We need 100,000 a year of the part that joins a fan's 3.99 mm shaft to its steel rotor cup, houses the bearing preload spring and stops the rotor when someone pushes its hub with 30 N. The datum is the front face of the front bearing's inner ring, on which lies a shim 7 mm across and 0.5 mm thick; the spring, 5.3 mm outside, stands on the shim and must be 3.5 mm long in service, to give 5 N. The cup is 1 mm thick, with a 9 mm hole and its front face at 5 mm; the shaft ends at 9 mm, a plastic disc lies at 9.5 mm, and the rotor may drop at most 0.4 mm before it is stopped, while the cup must run true to the shaft.

Cup and shaft must share one axis, so the bore and the neck for the cup are turned in one chucking. C260 brass is ductile enough for the neck to be staked.

An 11 mm head, 4 mm high, sits on the cup's front. On the other side the neck is staked to a lip of 10.2 mm, 0.6 mm thick. A push on the hub loads this lip: 30 / (π × 9 × 0.6) = 1.8 MPa in shear.

The shaft is pressed into 5 mm of 3.97 mm bore, 0.02 mm tight. Below that, a 5.6 mm counterbore takes the spring. It is 3.2 mm deep, so with the spring at 3.5 mm the bush's end stands 0.3 mm off the shim. That gap is the rotor's free travel, and the end is its stop. The bush is 7.5 mm across there, which leaves a ring round the counterbore to meet the shim.

CAD program (OpenSCAD, mm):

```openscad
/*
Rotor bush. Joins the shaft to the cup and houses the preload spring. Its lower end is the rotor's stop toward the frame.

The bush is drawn front up, with z = 0 at its lower end, 0.8 mm in front of the front bearing's inner ring.
CUP_TOP, TUBE_Z, TUBE_TOP, SPRING_Z and BUSH_Z count from the fan's rear face, 24.5 mm behind that ring's front face.
*/

$fn = 96;

CUP_T = 1;
CUP_TOP = 29.5;
CUP_HOLE_D = 9;
BUSH_D = 7.5;
BUSH_HEAD_D = 11;
BUSH_HEAD_H = 4;
BUSH_BORE = 3.97;
BUSH_CHAMFER = 0.2;
BUSH_NECK_D = 8.96;  // staking swells the neck to fill the cup's hole
BUSH_LIP_D = 10.2;
BUSH_LIP_H = 0.6;
SPRING_ROOM_D = 5.6;
SHIM_T = 0.5;
END_FLOAT = 0.3;
TUBE_Z = 3;
TUBE_L = 21.5;
SPRING_L = 3.5;
TUBE_TOP = TUBE_Z + TUBE_L;
SPRING_Z = TUBE_TOP + SHIM_T;
BUSH_Z = SPRING_Z + END_FLOAT;
BUSH_NECK_Z = CUP_TOP - CUP_T - BUSH_Z;

// How far the bush's neck stands out of the cup before it is staked to a lip.
function lip_stock() =
    round(10 * BUSH_LIP_H * (pow(BUSH_LIP_D, 2) - pow(BUSH_D, 2)) / (pow(BUSH_NECK_D, 2) - pow(BUSH_D, 2))) / 10;

staked = true;

neck_d = staked ? CUP_HOLE_D : BUSH_NECK_D;
lip_d = staked ? BUSH_LIP_D : BUSH_NECK_D;
lip_h = staked ? BUSH_LIP_H : lip_stock();

module bush() {
    lip_z = BUSH_NECK_Z - lip_h;
    head_z = BUSH_NECK_Z + CUP_T;
    top_z = head_z + BUSH_HEAD_H;
    room_h = SPRING_L - END_FLOAT;

    rotate_extrude()
        polygon([
            [SPRING_ROOM_D / 2, 0],
            [BUSH_D / 2 - BUSH_CHAMFER, 0],
            [BUSH_D / 2, BUSH_CHAMFER],
            [BUSH_D / 2, lip_z],
            [lip_d / 2, lip_z],
            [lip_d / 2, BUSH_NECK_Z],
            [neck_d / 2, BUSH_NECK_Z],
            [neck_d / 2, head_z],
            [BUSH_HEAD_D / 2, head_z],
            [BUSH_HEAD_D / 2, top_z],
            [BUSH_BORE / 2, top_z],
            [BUSH_BORE / 2, room_h],
            [SPRING_ROOM_D / 2, room_h],
        ]);
}

bush();
```
